Inside a suction base, a rigid piece must hold down the pad's rim while a stem draws up its middle. Heights are from the table, in the locked state.

- Stands on the pad's sole at 1.8 mm, between radii of 24 and 26.8 mm. The pad's middle reaches 6.6 mm high. Its vacuum, about 50 kPa, pulls the stem down with 64 N.
- Guides the stem without letting it turn: 6.2 mm round with flats 5.3 mm apart at 5.8 mm height, tapering 1° a side, top at 17.3 mm.
- A cross pin, 3 × 28 mm, lies at 14.8 mm and drops 2 mm on unlocking. It enters from one side and must not turn.
- A cam ring turns on a face at 8.8 mm and carries 77 N. At its top, 13.8 mm high, it has a 14.8 mm bore and is 22.4 mm outside; the bore widens downward by 1° a side. Its lever, 8 mm wide with its underside at 13.8 mm, runs out over the foot and swings 60° across the front.
- A 10 mm coil spring needs a seat at 11.1 mm, and presses on it with 13 N.
- The case sits at 16 mm on three points at 21 mm radius, held by 2.2 mm thread-forming screws from above. Its sockets for these points are 5.2 mm wide and 0.8 mm deep. A tab on the case, 2.6 mm wide, hangs down to 12 mm height at 14.2 mm from the axis and shuts the cross pin in.
- Yearly need: 200,000.

One PC-ABS moulding can be foot, bearing and guide together, which keeps stem, cam and pin in line. The foot is a 2 mm wide ring of 26.4 mm outer radius, with edges rounded by 0.4 mm. The pad's 64 N load its 1.2 mm flat with about 0.33 MPa. Once the soft sole takes up the full width, 0.2 MPa are left, still four times the vacuum, so the sole stays pressed down.

The roof is 1.6 mm thick and the skirt 2 mm. A central tower of 7.3 mm radius centres the cam ring with 0.16 to 0.18 mm of play a side, as both are drafted. Its bore takes the spring, and a narrower guide above fits the stem's flats with 0.1 mm a side. A slot through the tower lets the pin rise and fall.

Outside the cam, two channels hold the pin's ends against turning. One is closed and stops the pin as it is pushed in; the other is open for entry, until the case's tab shuts it. A hoop and nine ribs stiffen the roof between cam and foot. Three 5 mm posts take the screws in 1.75 mm pilots, and are cored from below so that they don't sink.

CAD program (CadQuery, mm):

```python
"""Pressure dome."""

import cadquery as cq
from math import atan, degrees, radians, sqrt, tan

DRAFT = 1.0
SEAT_DRAFT = 0.5
LEAD_IN = 0.3
RIB = 1.0
ROOT = 0.4                      # radius in moulded inside corners, and on the outer edges of foot and roof
PLAY = 0.1                      # a side, between moulded faces that run or slip together
POST_CIRCLE, POST_COUNT = 21, 3
POST_D, POST_TOP = 5, 16
TAPPING_PILOT = 1.75
LIFT, DISH = 2, 1.2             # of the pad: its middle's rise on locking, and the hollow under it before
CROWN = DISH + LIFT
SOLE_TOP = 1.8
SKIN = 1.1
DISC_T = 1.5
DISC_Z = CROWN + SKIN
DISC_TOP = DISC_Z + DISC_T
STEM_D = 6.2
STEM_AF = 5.3
PIN_D = 3
PIN_L = 28
DOME_R, DOME_WALL, DOME_TOP, FOOT_W = 26.4, 1.6, 8.8, 2
TOWER_R, TOWER_BORE_R, TOWER_CEILING, TOWER_TOP = 7.3, 5.8, 11.1, 12.4
GUIDE_R, GUIDE_TOP = 4.4, 16.4
HOOP_R, HOOP_T, HOOP_TOP = 11.6, 1.2, 12.8
CHANNEL_END, CHANNEL_WALL = PIN_L / 2 + 0.3, 1.4
DOME_RIBS, DOME_RIB_END = 9, 1
POST_CORE_D, POST_CORE_TOP = 2.6, 10
CAM_R = 11.2


def lean(height, angle=DRAFT):
    """How far a drafted wall leans over its height."""
    return height * tan(radians(angle))


def circles_at(body, z):
    """The round edges that lie at a height, smallest first."""
    edges = body.edges("%CIRCLE").filter(lambda e: abs(e.Center().z - z) < 0.001)
    return sorted(edges.vals(), key=lambda e: e.radius())


def post_places(z):
    """The case screws' places; one stands at the back, so that the lever swings between the other two."""
    return cq.Workplane("XY", origin=(0, 0, z)).polarArray(POST_CIRCLE, 90, 360, POST_COUNT)


def stem_section(z, play=0):
    """The stem at a height: round, with two flats."""
    taper = lean(z - DISC_TOP)
    r = STEM_D / 2 + play - taper
    flat = STEM_AF / 2 + play - taper
    x = sqrt(r**2 - flat**2)
    return (
        cq.Workplane("XY", origin=(0, 0, z))
        .moveTo(x, -flat)
        .threePointArc((r, 0), (x, flat))
        .lineTo(-x, flat)
        .threePointArc((-r, 0), (-x, -flat))
        .close()
    )


# stands on the pad's sole, carries the cam ring and guides the stem and its cross pin
under, skirt_in, slot = DOME_TOP - DOME_WALL, DOME_R - FOOT_W, PIN_D + 2 * PLAY
dome = (
    cq.Workplane("XZ")
    .polyline([
        (skirt_in, SOLE_TOP),
        (DOME_R, SOLE_TOP),
        (DOME_R - lean(DOME_TOP - SOLE_TOP), DOME_TOP),
        (HOOP_R + HOOP_T, DOME_TOP),
        (HOOP_R + HOOP_T - lean(HOOP_TOP - DOME_TOP), HOOP_TOP),
        (HOOP_R + lean(HOOP_TOP - DOME_TOP), HOOP_TOP),
        (HOOP_R, DOME_TOP),
        (TOWER_R, DOME_TOP),
        (TOWER_R - lean(TOWER_TOP - DOME_TOP, SEAT_DRAFT), TOWER_TOP),
        (GUIDE_R, TOWER_TOP),
        (GUIDE_R - lean(GUIDE_TOP - TOWER_TOP), GUIDE_TOP),
        (0, GUIDE_TOP),
        (0, TOWER_CEILING),
        (TOWER_BORE_R - lean(TOWER_CEILING - under), TOWER_CEILING),
        (TOWER_BORE_R, under),
        (skirt_in - lean(under - SOLE_TOP), under),
    ])
    .close()
    .revolve(360, (0, 0, 0), (0, 1, 0))
)
dome = dome.newObject([
    *circles_at(dome, DOME_TOP)[1:],
    circles_at(dome, under)[-1],
    circles_at(dome, TOWER_CEILING)[-1],
    *circles_at(dome, SOLE_TOP),
]).fillet(ROOT)
dome = dome.newObject([circles_at(dome, TOWER_TOP)[-1], circles_at(dome, under)[0]]).chamfer(LEAD_IN)
guide_bore = stem_section(TOWER_CEILING, PLAY).extrude(GUIDE_TOP - TOWER_CEILING, taper=DRAFT)
dome = dome.cut(guide_bore)
dome = dome.edges(
    cq.selectors.BoxSelector(
        (-GUIDE_R, -GUIDE_R, TOWER_CEILING - 0.01),
        (GUIDE_R, GUIDE_R, TOWER_CEILING + 0.01),
        boundingbox=True,
    )
).chamfer(LEAD_IN)

# ribs from the hoop down to the skirt
start, end = HOOP_R + HOOP_T / 2, DOME_R - RIB
slope = (
    cq.Workplane("YZ")
    .polyline([(end, DOME_TOP + DOME_RIB_END), (end, HOOP_TOP), (start + HOOP_T, HOOP_TOP)])
    .close()
    .extrude(RIB, both=True)
)
rib = (
    cq.Workplane("XY", origin=(0, 0, DOME_TOP))
    .moveTo(0, (start + end) / 2)
    .rect(RIB + PLAY, end - start)
    .extrude(HOOP_TOP - DOME_TOP, taper=DRAFT)
    .cut(slope)
)
for k in range(DOME_RIBS):
    dome = dome.union(rib.rotate((0, 0, 0), (0, 0, 1), k * 360 / DOME_RIBS))

# posts for the case screws, cored from below
posts = (
    post_places(DOME_TOP)
    .circle(POST_D / 2 + lean(POST_TOP - DOME_TOP))
    .extrude(POST_TOP - DOME_TOP, taper=DRAFT)
)
cores = (
    post_places(under)
    .circle(POST_CORE_D / 2 + PLAY)
    .extrude(POST_CORE_TOP - under, taper=degrees(atan(PLAY / (POST_CORE_TOP - under))))
)
pilots = post_places(under).circle(TAPPING_PILOT / 2).extrude(POST_TOP)
dome = dome.union(posts).cut(cores).cut(pilots)

# two channels on the hoop keep the cross pin from turning; the left one is closed and stops it as it is pushed in
channel_out = CHANNEL_END + CHANNEL_WALL
channels = (
    cq.Workplane("XY", origin=(0, 0, DOME_TOP))
    .pushPoints([((HOOP_R + channel_out) / 2, 0), (-(HOOP_R + channel_out) / 2, 0)])
    .rect(channel_out - HOOP_R, slot + 2 * CHANNEL_WALL)
    .extrude(GUIDE_TOP - DOME_TOP, taper=SEAT_DRAFT)
)
open_end = CHANNEL_END + 2 * CHANNEL_WALL
slots = (
    cq.Workplane("XY", origin=(0, 0, DOME_TOP + ROOT))
    .moveTo(-(CHANNEL_END + CAM_R) / 2, 0)
    .rect(CHANNEL_END - CAM_R, slot)
    .moveTo((CAM_R + open_end) / 2, 0)
    .rect(open_end - CAM_R, slot)
    .extrude(GUIDE_TOP - DOME_TOP, taper=-SEAT_DRAFT)
)
dome = dome.union(channels).cut(slots)

# the pin passes clear through the tower
pin_way = (
    cq.Workplane("XY", origin=(0, 0, TOWER_CEILING - PLAY))
    .rect(2 * TOWER_R, slot + LEAD_IN)
    .extrude(GUIDE_TOP, taper=-DRAFT)
)
dome = dome.cut(pin_way)

result = dome
```
